When power fails, a robot joint is locked by a 3 mm steel pin that drops parallel to the motor shaft at 17 mm radius; the piece that it catches sits on the 14 mm shaft, and six joints a machine make 1,200 a year. Friction washers 20 mm across clamp the piece from both faces and let it slip round the shaft at up to 0.55 N m, so that a hard catch does no harm. The joint, behind a 101:1 gear, must be caught within 1° of its own motion. The room round the shaft is 40 mm across, and the clutch runs dry.

One degree at the joint is 101° at the shaft. Three arms, 120° apart, could let the joint go 1.2°; four arms catch it within 0.9°. More arms would catch it sooner still, but shorten the gap into which the pin has to fall.

At the slip torque the pin pushes with 0.55 / 0.017 = 32 N. An arm 4 mm wide and 1.5 mm thick, loaded 5.5 mm beyond the hub, sees 32 × 5.5 / 4 = 44 MPa. That is little for hard 301 strip, which I choose for its edges: the pin strikes them again and again.

The hub is 23 mm across, so the friction washers bear on it fully. The arms reach out to 19 mm radius, just past the pin's outer side at 18.5 mm, and stay clear of the room's wall. The 14.15 mm bore is plain and round, so the star can turn on the shaft when the clutch slips. It is laser cut and then tumbled, since a burr would score the washers.

The part in CadQuery (millimetres):

```python
"""Brake star."""

import cadquery as cq

BRAKE_SEAT = 14
STAR_T = 1.5
STAR_ROOT = 11.5
STAR_TIP = 19
STAR_ARMS = 4
CLUTCH_PLAY = 0.15
PIN_ANGLE = 120

arm = cq.Workplane("XY").box(STAR_TIP, 4, STAR_T, centered=(False, True, False))

star = cq.Workplane("XY").circle(STAR_ROOT).extrude(STAR_T)
for i in range(STAR_ARMS):
    star = star.union(arm.rotate((0, 0, 0), (0, 0, 1), i * 360 / STAR_ARMS))

star = star.edges("|Z").fillet(1.2)
star = star.cut(
    cq.Workplane("XY").circle((BRAKE_SEAT + CLUTCH_PLAY) / 2).extrude(STAR_T)
)

result = star.rotate((0, 0, 0), (0, 0, 1), PIN_ANGLE + 45)
```
